When a cord launches this drone at 7 g, its 0.82 kg battery tries to slide backward off its tray. A removable stop behind it must hold it, and come out by hand for each change of battery.

Datum: the thumb screw's axis on top of the tray.
- Battery: rear face 80 mm ahead; 65 mm wide, 36 mm high, standing on the tray.
- A foam pad, 40 × 16 mm and 3 mm thick when squeezed, goes between battery and stop.
- M4 thumb screw, 12 mm long, into an insert below the 3 mm tray; its head is 16 mm across.
- The hatch above ends 20 mm ahead of the screw. Beyond that the stop must slide forward under the fuselage's skin, in a way 69 mm wide and 40 mm high.

Make 100 a year.

Launch presses the battery on the stop with 0.82 kg × 71 m/s² = 58 N. The screw has to be where a hand reaches it, so the stop bridges 77 mm from there to the pad.

It is a shallow channel, 30 mm wide, with a 3 mm floor and 3 mm side walls that rise from 6 mm behind the screw to 18 mm at the battery. The walls are deepest where the push comes in, and the thumb screw's head fits between them. The end plate is 18 mm high and widened to 40 mm to back the whole pad.

The floor runs 8 mm behind the screw as a heel. The push acts about 10 mm up, so the screw holds 58 × 10 / 8 = 73 N against tipping, little for an M4. A plain 4.5 mm hole takes it. Sintered PA12 needs no tool and is kind to the battery's wrapping.

The part in FreeCAD (millimetres):

```python
"""Battery stop."""

import FreeCAD as App
import Part
from FreeCAD import Vector

BATTERY = (160, 65, 36)
BATTERY_FRONT = 876
BATTERY_PAD = (3, 40, 16)
BATTERY_REAR = BATTERY_FRONT - BATTERY[0]
STOP_SCREW_X, STOP_WIDTH, STOP_THICK, STOP_HEIGHT = 636, 30, 3, 18

reach = BATTERY_REAR - BATTERY_PAD[0] - STOP_SCREW_X
profile = [(-8, 0), (reach, 0), (reach, STOP_HEIGHT), (reach - 10, STOP_HEIGHT), (-8, 2 * STOP_THICK), (-8, 0)]
wire = Part.makePolygon([Vector(x, -STOP_WIDTH / 2, z) for x, z in profile])
stop = Part.Face(wire).extrude(Vector(0, STOP_WIDTH, 0))

inner_width = STOP_WIDTH - 2 * STOP_THICK
stop = stop.cut(Part.makeBox(2 * (reach - STOP_THICK), inner_width, STOP_HEIGHT,
                             Vector(-(reach - STOP_THICK), -inner_width / 2, STOP_THICK)))
stop = stop.fuse(Part.makeBox(STOP_THICK, BATTERY_PAD[1], STOP_HEIGHT,
                              Vector(reach - STOP_THICK, -BATTERY_PAD[1] / 2, 0)))
stop = stop.cut(Part.makeCylinder(2.25, STOP_HEIGHT + 2, Vector(0, 0, -1)))

result = stop.removeSplitter()
Part.show(result)
```
